- The filling opening of a slope mower's petrol tank.
- It stands on the tank's flat top, 2 mm mild steel sheet with a 44.3 mm hole.
- It takes a bought locking cap with an M48 × 2 inside thread. The cap's flat seal closes on the top of the neck, its skirt reaches 12 mm below the seal, and it is 68 mm across.
- Gloved fingers must get under the cap.
- Filled from cans and pump nozzles, so a wide bore is wanted.
- No leak when the machine stands at 40°.
- Petrol inside; rain and dirt outside.
- 400 a year.

A standard cap needs a true thread and a flat sealing face, so I turn the neck from S235 tube. It welds to the tank without trouble.

The bore is 40 mm. With M48 × 2 outside this leaves a wall of 4 mm, and 2.5 mm at the 45 mm relief below the thread. The thread is 12 mm long, as deep as the cap's skirt. The relief is 5 mm long and gives the threading tool room to run out. The rim is chamfered by 1.5 mm outside to start the cap, which leaves a flat ring 2.5 mm wide for the seal.

The neck stands 30 mm high, so that 18 mm stays free under the cap for fingers. At its foot a 44 mm spigot, 2 mm long, drops into the hole in the sheet and centres the neck. The 48 mm shoulder rests on the sheet and takes a tight weld all round.

The part in CadQuery (millimetres):

```python
"""Filler neck. Seats on the tank's top at z = 0; M48 x 2 for the cap."""

import cadquery as cq

SHEET = 2
FILLER_D = 48
FILLER_BORE = 40
FILLER_H = 30

FILLER_THREAD_L, FILLER_RELIEF = 12, 5

bore, r, low = FILLER_BORE / 2, FILLER_D / 2, FILLER_H - FILLER_THREAD_L

result = (
    cq.Workplane("XZ")
    .polyline([
        (bore, -SHEET),
        (bore + 2, -SHEET),
        (bore + 2, 0),
        (r, 0),
        (r, low - FILLER_RELIEF),
        (r - 1.5, low - FILLER_RELIEF),
        (r - 1.5, low),
        (r, low),
        (r, FILLER_H - 1.5),
        (r - 1.5, FILLER_H),
        (bore, FILLER_H),
    ])
    .close()
    .revolve(360, (0, 0, 0), (0, 1, 0))
)
```
